This plate closes the top of a small ducted quadcopter and carries its battery. Take the centre of the rotor pattern as datum, nose toward −y, in mm.

It rests on six M2 posts at x ±10 and y −47.5, −21.2 and 56.5. Two ledges also support it from below at y 31, from x 8.15 to 10.15 on each side. A video unit 13 wide rises through it from y 26 to 56, held by two hoops 16.3 wide and 6 deep at y 31 and 51.

The battery is 50 long and strapped over the centre. In a hard landing each of its ends presses with 21 N. A 27 g action camera sits between the front four posts. Below lie four duct bores of 42 diameter, centred at ±36.6, ±28.6; do not cover them. Bare boards underneath must not short. We build 500 a year.

The battery's rear end decides this plate, because it presses just ahead of the opening for the video unit. The window is 16.9 mm wide, 0.3 mm clear of the hoops on each side, and leaves two rails of 4.25 mm.

Between the middle posts and the ledges, 21 N gives 21 × 46.2 × 6 / 52.2 = 112 N·mm. On 8.5 mm of rail, 1 mm thick, that is 79 MPa. FR4 bears 345 MPa in bending and does not conduct, so 1 mm is enough. It is drilled and routed, with corners of 0.65 mm radius.

The waist narrows to 16 mm for the strap. The widest part is 25.4 mm, so its edges stay at x 12.7, while the duct bores begin at 15.6. Triangles and chevrons are cut to save mass, and the sections beside them see less stress than the rails.

CAD program (FreeCAD, mm):

```python
"""Top plate."""

import math
import FreeCAD as App
import Part
from FreeCAD import Vector

WHEELBASE = 93
DIAGONAL_ANGLE = 38
ROTOR_Y = WHEELBASE / 2 * math.sin(math.radians(DIAGONAL_ANGLE))
M2_CLEAR = 2.1
PRINT_PLAY = 0.3  # between a nylon print and what slides in or past it
TOP_T = 1
STANDOFF_X = 10
NOSE_Y, MID_Y, TAIL_Y = -47.5, -21.2, 56.5
ACCESSORY_D = 2
ACCESSORY_ROWS_Y = (-ROTOR_Y, 23.3)
ACCESSORY_INNER_X, ACCESSORY_OUTER_X = 6, 9.2
TOP_CORNER_R = 0.65
TOP_OUTLINE = [(0, -45.7), (3.6, -45.7), (9.6, -51.4), (12.3, -48.7), (12.3, -40.5), (11.2, -39), (10.5, -31.2), (11.5, -30), (11.5, -23.8),
               (12.3, -22.6), (12.3, -20), (8, -15.8), (8, 6.5), (12.7, 23.5), (12.7, 58.7), (2, 65.5), (0, 65.5)]
TOP_WINDOW_TAIL = [(6.6, 58.2), (4.6, 59.4), (0, 59.4)]  # its front and sides follow the video unit and the bridges
TAIL_HOLE_Y, TAIL_BOSS_R = 61.3, 4.1
LEAD_HOLE_Y, LEAD_HOLE_D = 17.3, 3.8
BATTERY_HOLE_Y, BATTERY_HOLE_D = -18.7, 6
NOSE_HOLE_Y = -41.5
NOSE_TRIANGLE = [(0, -32.2), (-5.3, -42.5), (5.3, -42.5)]
SIDE_TRIANGLE = [(3.8, -32.6), (6.9, -39.6), (6.9, -32.6)]
CHEVRONS = [(-10.1, 3, 3.2), (-3.2, 3, 3.2), (5.1, 3.7, 4.3)]  # y of the tip, half width, depth
CHEVRON_ANGLE = 32
VIDEO_SQUARE = 20
VIDEO_L = 30
VIDEO_W = 13
VIDEO_Y = 41
BRIDGE_DEPTH = 6
BRIDGE_WALL = 1.5
BRIDGE_X = (VIDEO_W + PRINT_PLAY) / 2 + BRIDGE_WALL
STANDOFF_PLACES = [(side * STANDOFF_X, y) for y in (NOSE_Y, MID_Y, TAIL_Y) for side in (-1, 1)]
REAR_BRIDGE_Y = VIDEO_Y + VIDEO_SQUARE / 2


def both_sides(half):
    """The closed outline whose right half is given; points on the centre line that are no corners drop out."""
    points = half + [(-x, y) for x, y in reversed(half) if x]
    return [p for k, p in enumerate(points) if p[0] or p[1] != points[k - 1][1]]


def outline(points):
    wire = Part.makePolygon([Vector(x, y, 0) for x, y in points + points[:1]])
    return Part.Face(wire).extrude(Vector(0, 0, TOP_T))


def mirrored(points, sx=-1, sy=1):
    return [(sx * x, sy * y) for x, y in points]


def top_plate_holes():
    """Round holes by diameter."""
    row = (0, ACCESSORY_INNER_X, -ACCESSORY_INNER_X, ACCESSORY_OUTER_X, -ACCESSORY_OUTER_X)
    return {
        ACCESSORY_D: [(x, y) for y in ACCESSORY_ROWS_Y for x in row] + [(side * STANDOFF_X, NOSE_HOLE_Y) for side in (-1, 1)],
        M2_CLEAR: STANDOFF_PLACES,
        LEAD_HOLE_D: [(0, LEAD_HOLE_Y), (0, TAIL_HOLE_Y)],
        BATTERY_HOLE_D: [(0, BATTERY_HOLE_Y)],
    }


def top_plate_blank():
    """A waisted strip: action camera seat at the nose, battery seat between, window for the video unit at the tail."""
    side, front, back = BRIDGE_X + PRINT_PLAY, VIDEO_Y - VIDEO_L / 2 - PRINT_PLAY, REAR_BRIDGE_Y + BRIDGE_DEPTH / 2 + PRINT_PLAY
    blank = outline(both_sides(TOP_OUTLINE))
    blank = blank.cut(outline(both_sides([(0, front), (side, front), (side, back), *TOP_WINDOW_TAIL])))
    boss = Part.makeCylinder(TAIL_BOSS_R, TOP_T, Vector(0, TAIL_HOLE_Y, 0))
    blank = blank.fuse(boss).removeSplitter()
    for points in (NOSE_TRIANGLE, SIDE_TRIANGLE, mirrored(SIDE_TRIANGLE)):
        blank = blank.cut(outline(points))
    for tip, half, depth in CHEVRONS:
        rise = half * math.tan(math.radians(CHEVRON_ANGLE))
        blank = blank.cut(outline(both_sides([(0, tip), (half, tip + rise), (half, tip + rise + depth), (0, tip + depth)])))
    corners = [e for e in blank.Edges if e.BoundBox.ZLength > TOP_T / 2]
    return blank.makeFillet(TOP_CORNER_R, corners)


plate = top_plate_blank()
for diameter, places in top_plate_holes().items():
    for x, y in places:
        plate = plate.cut(Part.makeCylinder(diameter / 2, TOP_T + 2, Vector(x, y, -1)))

result = plate
Part.show(result)
```
